- One of two equal drums, either side of the toothed disc in a track's front idler. They carry the rubber track beside its teeth.
- Datum: the disc's face, z away from the disc.
- Disc: 9.5 mm thick, 50.2 mm bore, four 9 mm holes on a 76 mm circle. M8 screws run through both drums and the disc, and their heads or nuts must not stand out past the drum.
- Track: its inner face runs at 82.5 mm radius. Guide horns, 14 mm high, reach 14.25 mm out from the disc's face, and need about 3 mm of side play.
- Bearing: 20 × 42 × 12 mm, from z = 11.25 to 23.25, fixed in the drum.
- A fixed fork stands at z = 39.25.
- Load: 1.7 kN radially. Mud, grit and water.
- 240 a year.

The drum needs a wide rim for the track, a free groove for the horns and a true bearing seat, all about one axis. That is lathe work. I turn it from a 6061-T6 slug and anodise it against mud.

Next to the disc the body is only 96 mm across for 17.25 mm, which leaves the horns 3 mm at the side and ample depth. Beyond that it steps out to the 165 mm rim, 20 mm wide. The rim ends at z = 37.25, 2 mm short of the fork.

A 50 mm pilot, 4 mm long, centres the drum in the disc. Two pilots fill 8 of its 9.5 mm, so they never meet. The bearing seat is bored to 41.98 mm for a press fit, against a shoulder with a 36 mm bore.

The outer end is hollowed 14 mm deep, which saves weight and hides the screw heads. It leaves a 6 mm web. Over 96 mm of width, 1.7 kN puts 3 MPa in it directly. The rim's middle stands 7 mm outside the web's, which adds 21 MPa by bending.

CAD program (build123d, mm):

```python
"""Idler drum. One each side of the idler's disc, which lies under z = 0."""

from math import cos, radians, sin
from typing import NamedTuple
from build123d import *

END_R = 82.5
DISC_T = 9.5
DISC_BORE = 50
DISC_PCD = 76
WHEEL_GROOVE_W = 44
WHEEL_BORE = 36
IDLER_HALF = 28
DRUM_HALF = 42
PRESS = 0.02
B6004 = (20, 27, 42, 12)
HUB_FLANGE_D = 96
PITCH = {3: 0.5, 4: 0.7, 5: 0.8, 6: 1, 8: 1.25, 10: 1.5, 12: 1.5, 16: 1.5}
CLEAR = {3: 3.4, 4: 4.5, 5: 5.5, 6: 6.6, 8: 9, 10: 11}
Z = Vector(0, 0, 1)
CUT = Mode.SUBTRACT
ON_BASE = (Align.CENTER, Align.CENTER, Align.MIN)


class Drilled(NamedTuple):
    """A machined hole. kind: "plain", "tap", "ream" or "flat" (a counterbore); a blind tapped hole is drilled three pitches deeper than its thread."""
    at: tuple
    along: Vector
    d: float
    depth: float
    kind: str = "plain"
    blind: bool = False


def polar(r, angle):
    return r * cos(radians(angle)), r * sin(radians(angle))


def ring_of(pcd, count, start=0):
    return [polar(pcd / 2, start + 360 * k / count) for k in range(count)]


def outline(points, plane=Plane.XY):
    """A sketch through (u, v) or (u, v, corner radius)."""
    with BuildSketch(plane) as sketch:
        with BuildLine():
            Polyline(*(p[:2] for p in points), close=True)
        make_face()
        for u, v, r in (p for p in points if len(p) == 3):
            fillet(sketch.vertices().sort_by_distance((u, v, 0))[0], r)
    return sketch.sketch


def spin(profile, mode=Mode.ADD):
    """Revolves (r, z) points about z."""
    revolve(outline(profile, Plane.XZ), Axis.Z, mode=mode)


def rod(at, along, d, length, mode=Mode.ADD):
    with Locations(Plane(origin=at, z_dir=along)):
        Cylinder(d / 2, length, align=ON_BASE, mode=mode)


def drill(holes):
    for h in holes:
        rod(h.at, h.along, h.d, h.depth, CUT)
        if h.blind and h.kind == "tap":
            rod(h.at, h.along, h.d - PITCH[h.d], h.depth + 3 * PITCH[h.d], CUT)


DRUM_L, DRUM_WEB = DRUM_HALF - DISC_T / 2, IDLER_HALF - DISC_T / 2
DRUM_HOLES = [Drilled((x, y, DRUM_WEB), -Z, CLEAR[8], DRUM_WEB) for x, y in ring_of(DISC_PCD, 4, 45)]

neck, seat, pilot, bore = (WHEEL_GROOVE_W - DISC_T) / 2, (B6004[2] - PRESS) / 2, DISC_BORE / 2, WHEEL_BORE / 2
with BuildPart() as part:
    spin([(bore, -4), (pilot - 0.5, -4), (pilot, -3.5), (pilot, 0), (HUB_FLANGE_D / 2, 0), (HUB_FLANGE_D / 2, neck), (END_R - 2, neck), (END_R, neck + 2), (END_R, DRUM_L - 1), (END_R - 1, DRUM_L),
          (END_R - 4, DRUM_L), (END_R - 6, DRUM_WEB), (seat + 0.5, DRUM_WEB), (seat, DRUM_WEB - 0.5), (seat, DRUM_WEB - B6004[3]), (bore, DRUM_WEB - B6004[3])])
    drill(DRUM_HOLES)

result = part.part
```
